The shaft carries a small motor's toothed rotor and drives the customer's pulley. Stations run rearwards from the mounting face.

- Output end: 5 mm, out to -26, with a flat 15 mm long and 4.5 across.
- Bearings, 5 mm bore, 4 mm wide, from 2 and from 45.5. Their inner rings are 7.6 mm outside and need a stop on the rotor's side, good to 0.05 mm.
- Rotor stack from 8.3 to 42.2, slid on from the rear: sheets with a 7.25 mm bore and a flat 3.1 mm off the axis, magnet rings with a 7.5 mm bore. No sheet may turn.
- Sensor-magnet holder: 3 mm bore, 2 mm long, pressed on against a stop at 49.8.
- The rotor is ground to run within 0.06 mm of the stator.
- Loads: 28 N across at -20, 10 N along, 0.21 N m.
- 2,000 a year, dry air.

Bending is greatest at the front bearing: 28 N × 24 mm on 5 mm gives 55 MPa. Free-cutting stainless 303 bears that and needs no plating on ground seats. The shaft is turned from bar, then knurled, milled and ground.

- An 8 mm collar from 6 to 8.3 stops the front bearing on one side and the rotor on the other.
- The rotor's seat is drawn plain at 7.3 mm and is knurled to 7.4 mm over the crests. They stand 0.15 mm over the 7.25 mm bores, to grip them, and still pass through the 7.5 mm magnet rings and centre them. Its flat lies 3.12 mm off the axis, a 0.02 mm press, so no sheet can turn.
- Behind the seat, a 7.2 mm guide lets the sheets line up before they are pressed. Its end is the rear bearing's stop.
- The tail is 3.03 mm and 1.9 long, for the holder's press fit.
- Both flats face the same way and are milled in one set-up.
- Centres of 60 degrees in both ends carry the shaft while the journals are ground.

The part in build123d (millimetres):

```python
"""Shaft. z = 0 is the mounting face; both flats face +X. The shaft's own shoulders place the two bearings."""

import math
from build123d import *

KEY_FLAT = 3.1
ROTOR_AT = 8.3
BEARING_W = 4
BEARING_R = 0.2
FRONT_BEARING_AT, REAR_BEARING_AT = 2, 45.5
SHAFT_D, SHAFT_OUT, SHAFT_CHAMFER = 5, 26, 0.5
FLAT_L = 15
FLAT_ACROSS = 4.5
SHOULDER_D, SEAT_D, SEAT_L, GUIDE_D, GUIDE_CONE = 8, 7.3, 34.5, 7.2, 0.5  # the rotor's sheets slide over the guide, onto the knurl and up to the shoulder
SEAT_FLAT = KEY_FLAT + 0.02  # the seat's flat is a press fit too, so that no sheet can turn on it
TAIL_D, TAIL_L = 3.03, 1.9  # the holder's seat
CENTRE_DEEP = 1.3  # 60 degree centres, on which the journals and then the rotor's teeth are ground
HOLDER_AT = REAR_BEARING_AT + BEARING_W + 0.3
LEAD_IN = 0.3


def slope(degrees):
    return math.tan(math.radians(degrees))


def spin(profile, mode=Mode.ADD):
    """Revolves a profile of (radius, z) about Z."""
    face = Face(Wire.make_polygon([(r, 0, z) for r, z in profile]))
    return revolve(face, Axis.Z, mode=mode)


def circles(part, d, z):
    """The round edges of one diameter at one height."""
    return part.edges().filter_by(GeomType.CIRCLE).filter_by(lambda e: abs(2 * e.radius - d) < 1e-3 and abs(e.arc_center.Z - z) < 1e-3)


r, shoulder, seat, guide, tail = (d / 2 for d in (SHAFT_D, SHOULDER_D, SEAT_D, GUIDE_D, TAIL_D))
front, seat_end, end = FRONT_BEARING_AT + BEARING_W, ROTOR_AT + SEAT_L, HOLDER_AT + TAIL_L
centre = CENTRE_DEEP * slope(30)
with BuildPart() as shaft:
    spin([(0, CENTRE_DEEP - SHAFT_OUT), (centre, -SHAFT_OUT), (r, -SHAFT_OUT), (r, front), (shoulder, front), (shoulder, ROTOR_AT), (seat, ROTOR_AT), (seat, seat_end), (guide, seat_end + GUIDE_CONE),
          (guide, REAR_BEARING_AT), (r, REAR_BEARING_AT), (r, HOLDER_AT), (tail, HOLDER_AT), (tail, end), (centre, end), (0, end - CENTRE_DEEP)])
    chamfer(circles(shaft, SHAFT_D, -SHAFT_OUT), SHAFT_CHAMFER)
    chamfer(circles(shaft, SHOULDER_D, front) + circles(shaft, GUIDE_D, REAR_BEARING_AT) + circles(shaft, SHAFT_D, HOLDER_AT) + circles(shaft, TAIL_D, end), LEAD_IN)
    fillet(circles(shaft, SHAFT_D, front) + circles(shaft, SHAFT_D, REAR_BEARING_AT), BEARING_R)
    for height, start, length in ((FLAT_ACROSS - r, -SHAFT_OUT, FLAT_L), (SEAT_FLAT, ROTOR_AT, REAR_BEARING_AT - ROTOR_AT)):
        with Locations((height, 0, start)):
            Box(r, SHOULDER_D, length, align=(Align.MIN, Align.CENTER, Align.MIN), mode=Mode.SUBTRACT)

result = shaft.part
```
